We need a piece that closes the front end of the drawer's left side channel and gives the lid's catch something to click into. Measure x from the drawer's middle (left minus), y from the front, z from the underside, in mm.

The channel spans x -198 to -221 and z 0 to 42.5, and begins at y 4. Its inner face, x -198, has M3 threads at y 12 and 37, z 34.3. A rail bracket crosses the channel's mouth at y 2.7 when stowed. The shut lid's front strip is at y -1 and its side at x -195.

The floor pan's side flange fills x -196.8 to -198 from y 8 back, up to z 12. The deck's edge is at x -196.5 up to y 46, then steps out to -197.7.

The catch is an 8 mm ball on a 4 N spring. With the lid shut its centre is at x -193.9, y 24, z 30. Normal indoor air, 3,000 pieces yearly.

Two faces are needed, one across the channel's mouth and one along its inner wall, so this is a plain angle in 1.21 mm DC01 steel: laser cut, bent once, tumbled and powder coated.

The front face covers the full 42.5 mm height out to x -221. Its back is at y 1.2, which leaves 1.5 mm to the rail bracket. The leg runs back 45 mm, just short of where the deck steps out. Below z 13.2 it is cut away from y 7 on, so that the pan's flange can pass in the same plane.

The ball reaches 1.1 mm past the leg's inner face. A 5.6 mm hole lets an 8 mm ball sink 1.14 mm, so it seats on the rim, and its round flank lets it ride out again when the lid is lifted.

Both screws are countersunk, because the lid's side runs 1.8 mm away.

CAD program (CadQuery, mm):

```python
"""Left cap."""

import cadquery as cq

T = 1.21
BEND = 2 * T
sink_d = 5.4
sink_hole = 3.6
tray_half = 221
web_x = 198
height = 42.5
cap_leg = 45
cap_foot = 7
high_row = 34.3
deck_under = 12
deck_top = deck_under + T
hinge_y = 318
hinge_z = 30
catch_y = 294

cap_screws = [(12, high_row), (37, high_row)]

# bent sheet: the web along y, the foot along x
cap = (
    cq.Workplane("XY")
    .polyline([
        (-(web_x - T), cap_leg),
        (-(web_x - T), 0),
        (-tray_half, 0),
        (-tray_half, T),
        (-web_x, T),
        (-web_x, cap_leg),
    ])
    .close()
    .extrude(height)
)
cap = cap.edges(cq.selectors.NearestToPointSelector((-(web_x - T), 0, height / 2))).fillet(2 * T)
cap = cap.edges(cq.selectors.NearestToPointSelector((-web_x, T, height / 2))).fillet(T)

# the pan's flange passes here
cap = cap.cut(
    cq.Workplane("XY")
    .box(2 * BEND, cap_leg, deck_top, centered=(True, False, False))
    .translate((-web_x, cap_foot, 0))
)

result = (
    cap.copyWorkplane(cq.Workplane("YZ", origin=(-(web_x - T), 0, 0)))
    .pushPoints(cap_screws)
    .cskHole(sink_hole, sink_d, 90)
    .pushPoints([(hinge_y - catch_y, hinge_z)])
    .hole(5.6)  # seat of the ball catch
)
```
